We need the front bearing for the shaft of a small rotary actuator. The trouble is shock: each time the table hits its end stop, this bearing takes about 800 N sideways. Between blows it turns under about 110 N, at up to 22 rad/s, back and forth through half a turn.

Take the floor of the aluminium body's front cavity as datum and measure inward. There is a recess 10.8 mm across and 1 deep, then a 7 mm H7 bore down to 4. Just past that lies a thin backup ring, 6.5 mm across, which the bearing must hold in place against an O-ring. The hardened shaft is 4.97 mm and must slide endwise. A lever turns 0.5 mm above the cavity floor, so nothing may stand that proud. Greased once for life; 4,000 a year.

Blows of 800 N would dent the tracks of a ball bearing this small, so I use a plain bush. It is turned from hard-drawn phosphor bronze, with seat and bore cut in one chucking so that they run true to each other.

The bush is 4 mm long. Less a 0.3 mm countersink at each end, the shaft bears on 3.4 mm, and 800 N / (4.97 × 3.4) gives about 47 MPa.

The outside is 7.025 mm, a press fit in the 7 mm bore. A flange 10 mm across and 1 thick stops it at the right depth and lies level with the cavity floor, clear of the lever. The plain end then sits exactly against the backup ring's place.

Pressing in closes the bore a little, so it is reamed to 5.03 mm beforehand to keep the shaft sliding freely.

CAD program (CadQuery, mm):

```python
"""Shaft bush. Carries the shaft just behind the lever; its nose holds the front backup ring.

Z runs outward from the plain end at z = 0; the cavity floor, the brief's datum, is at z = 4.
"""

import cadquery as cq

EDGE = 0.3
SLIP = 0.03
SHAFT_BEARING_BORE = 5
BUSH_D = 7
BUSH_L = 4
BUSH_FLANGE_D = 10
BUSH_FLANGE_T = 1
BUSH_GRIP = 0.025
BUSH_BORE = SHAFT_BEARING_BORE + SLIP  # reamed over size: it closes as the bush is pressed in

bush = (
    cq.Workplane("XY")
    .circle((BUSH_D + BUSH_GRIP) / 2)
    .extrude(BUSH_L - BUSH_FLANGE_T)
    .faces(">Z")
    .workplane()
    .circle(BUSH_FLANGE_D / 2)
    .extrude(BUSH_FLANGE_T)
    .faces(">Z")
    .workplane()
    .hole(BUSH_BORE)
    .faces("<Z or >Z")
    .edges()
    .chamfer(EDGE)
)

result = bush
```
